The calf rests on this cushion while a machine bends the patient's knee for up to an hour.

- It lies on a flat board of 418 × 122 mm with 10 mm corner radii.
- Ten metal nuts are let into the board's top face, 0.2 mm below it. The patient must not feel them.
- A vinyl cover 1 mm thick is pulled over cushion and board and fastened underneath. It must lie smooth, without creases or hollows.
- Shank and foot press down with 50 N. Two straps, each 28 mm wide, run up the long sides and over the calf.
- Cushion and cover together may stand no more than 35 mm above the board.
- Ten a year.

Comfort over an hour asks for depth, and the height limit caps it. I make the foam 29 mm thick. With the cover, the pad then stands 30 mm above the board, and the nuts are well buried. The mean pressure is low: a round calf bears on perhaps 75 × 300 mm of the pad, and 50 N over that is about 2.2 kPa. A soft grade will do, to be chosen by trying it under a leg.

In plan the foam matches the board exactly, corners included. A smaller block would leave a step under the vinyl, and a larger one would bulge over the edge.

The upper edge is rounded to 8 mm all round. Along the sides the cover bends over it without a crease, and the calf and the straps meet no hard corner. At the four corners a flat sheet would crease: at the foot of the foam it has 56 mm of vinyl for an arc of 16 mm. The cover must therefore be sewn to shape, with a seam down each corner.

Ten a year does not pay for a foam mould, so the block is routed from slab. The underside stays flat.

The model, in build123d:

```python
"""Pad foam."""

from build123d import *

PAD_L = 420
PAD_W = 124
PAD_H = 42
PAD_CORNER = 11
PAD_EDGE = 9
HIDE = 1
PLY_T = 12
FOAM_T = PAD_H - PLY_T - HIDE
CORE = (PAD_L - 2 * HIDE, PAD_W - 2 * HIDE, PAD_CORNER - HIDE)  # board and foam in plan
plan = CORE
edge = PAD_EDGE - HIDE
z0 = 0
z1 = FOAM_T

with BuildPart() as body:
    with BuildSketch(Plane.XY.offset(z0)):
        RectangleRounded(*plan)
    extrude(amount=z1 - z0)
    fillet(body.edges().group_by(Axis.Z)[-1], edge)

result = body.part
```
